- Last compound gear before a micro servo's output, turning on a fixed 1 mm steel pin. Datum: top face of the gear below it on the same pin, z up. That face is solid to 1.6 mm across.
- Driven from 5.7 mm away by 7 teeth, module 0.38, 25°, shift +0.35, 3.6 mm over tips, z -0.05 to 2.15. Under them turns a wheel 9.7 mm across, top at z -0.05.
- Drives the output wheel, also 5.7 mm away: 23 teeth, module 0.38, 25°, shift -0.35, 9.2 mm over tips, z 2.15 to 6.75.
- Case: thrust face z 7.0; free radius 5.0 mm up to z 3.4 and 1.9 above.
- 53 mN m at stall, 270 rpm, both directions.
- 0 to 55 °C, greased; 200,000 a year.

This pinion carries the heaviest load of the compound gears: 53 / 1.33 = 40 N at stall. So it meshes over the output wheel's whole 4.6 mm, and its 7 teeth of module 0.38 keep 0.51 mm of hub round the 1.04 mm bore. The distance then gives 30 - 7 = 23 teeth on its own wheel, which is 1.7 mm wide with fully rounded roots.

The wheel must not rub on the one turning just below. A nose 1.6 mm across and 0.2 high stands on the gear beneath and lifts the wheel 0.25 mm clear. It is no wider than the solid part of that face. At the top, 0.15 mm of float is left under the case.

POM, injection moulded, with wheel, pinion and bore in one mould half. Three gates sit in wells on the underside. At the mould trial, check that no stub stands proud, as the gap there is small.

The part in CadQuery (millimetres):

```python
"""Third gear. z = 0 is the wheel's underside, 0.2 above the brief's datum.
DECK, GEAR_FEET and BEARINGS_UNDER count from the servo's base, 18.5 below that datum."""

from math import acos, cos, pi, radians, sin, tan
import cadquery as cq

GATE_WELL_D = 1.3
GATE_WELL_DEPTH = 0.15
BORE_LEAD_IN = 0.1
DECK = 16.5
ROOT_ROUND, FULL_ROUND = 0.15, 0.35


class Stage:
    def __init__(self, pinion, wheel, module, width, shift, pinion_addendum, wheel_addendum, wheel_round):
        self.pinion, self.wheel = pinion, wheel
        self.module, self.width, self.shift = module, width, shift
        self.pinion_addendum, self.wheel_addendum = pinion_addendum, wheel_addendum
        self.wheel_round = wheel_round


# Behind each stage: its contact ratio as drawn and with all play taken up, and the bending stress in its roots at stall,
# where one tooth carries all
STAGES = [
    Stage(9, 47, 0.2, 0.8, 0.35, 0.9, 1.15, ROOT_ROUND),  # 1.38, 1.21; 11 MPa
    Stage(10, 47, 0.2, 0.8, 0.35, 0.9, 1.1, ROOT_ROUND),  # 1.35, 1.19; 45 MPa
    Stage(7, 23, 0.38, 1.7, 0.35, 0.88, 1, FULL_ROUND),  # 1.20, 1.11; 43 MPa
    Stage(7, 23, 0.38, 4.6, 0.35, 0.88, 1, FULL_ROUND),  # 1.20, 1.07; 47 MPa
]
PRESSURE_ANGLE, BACKLASH, TIP_CLEARANCE = 25, 0.03, 0.05
GEAR_SEAT_H = 0.1
WHEEL_GAP = 0.25
END_FLOAT = 0.15
GEAR_FEET = [DECK + GEAR_SEAT_H + sum(stage.width + WHEEL_GAP for stage in STAGES[:k]) for k in range(4)]  # the wheels' undersides
GEAR_GATES, GEAR_GATE_R = 3, 3
NOSE_D, NOSE_H = 1.6, 0.2  # thrust nose under the third gear
BEARINGS_UNDER = 25.5  # thrust face of the top case
RUNNING_PLAY = 0.04
PIN_D = 1


def teeth_outline(z, stage, pinion):
    """A stage's pinion or wheel at height z: involute teeth with round roots, one of them along +x."""
    module, teeth, shift = (stage.module, stage.pinion, stage.shift) if pinion else (stage.module, stage.wheel, -stage.shift)
    own, mate = (stage.pinion_addendum, stage.wheel_addendum) if pinion else (stage.wheel_addendum, stage.pinion_addendum)
    alpha, pitch_r, step = radians(PRESSURE_ANGLE), module * teeth / 2, 2 * pi / teeth
    base_r, tip_r, foot_r = pitch_r * cos(alpha), pitch_r + module * (shift + own), pitch_r + module * (shift - mate)
    thickness = module * (pi / 2 + 2 * shift * tan(alpha)) - BACKLASH / 2
    round_r = foot_r + (ROOT_ROUND if pinion else stage.wheel_round) * module
    start_r = max(base_r, round_r)

    def flank(r, side, turn=0.0):
        roll = acos(min(base_r / r, 1))
        half = thickness / (2 * pitch_r) + tan(alpha) - alpha - tan(roll) + roll
        angle = turn + side * half
        return (r * cos(angle), r * sin(angle))

    radii = [start_r + (tip_r - start_r) * (k / 4) ** 1.5 for k in range(5)]
    outline = cq.Workplane("XY", origin=(0, 0, z)).moveTo(*flank(round_r, -1))
    for turn in (k * step for k in range(teeth)):
        if start_r > round_r:
            outline = outline.lineTo(*flank(start_r, -1, turn))
        outline = (
            outline.spline([flank(r, -1, turn) for r in radii[1:]], includeCurrent=True)
            .threePointArc(flank(tip_r, 0, turn), flank(tip_r, 1, turn))
            .spline([flank(r, 1, turn) for r in radii[-2::-1]], includeCurrent=True)
        )
        if start_r > round_r:
            outline = outline.lineTo(*flank(round_r, 1, turn))
        outline = outline.threePointArc(
            flank(foot_r - TIP_CLEARANCE, 0, turn + step / 2), flank(round_r, -1, turn + step)
        )
    return outline.close()


k = 2
top = BEARINGS_UNDER - END_FLOAT
width = STAGES[k].width

wheel = teeth_outline(0, STAGES[k], False).extrude(width)
pinion = teeth_outline(width, STAGES[k + 1], True).extrude(top - GEAR_FEET[k] - width)
nose = cq.Workplane("XY").circle(NOSE_D / 2).extrude(-NOSE_H)
gate_wells = (
    cq.Workplane("XY")
    .polarArray(GEAR_GATE_R, 0, 360, GEAR_GATES)
    .circle(GATE_WELL_D / 2)
    .extrude(GATE_WELL_DEPTH)
)

result = (
    wheel.union(pinion)
    .union(nose)
    .cut(gate_wells)
    .faces("<Z")
    .workplane(origin=(0, 0, 0))
    .hole(PIN_D + RUNNING_PLAY)
    .faces("<Z")
    .edges(cq.selectors.RadiusNthSelector(0))
    .chamfer(BORE_LEAD_IN)
)
```
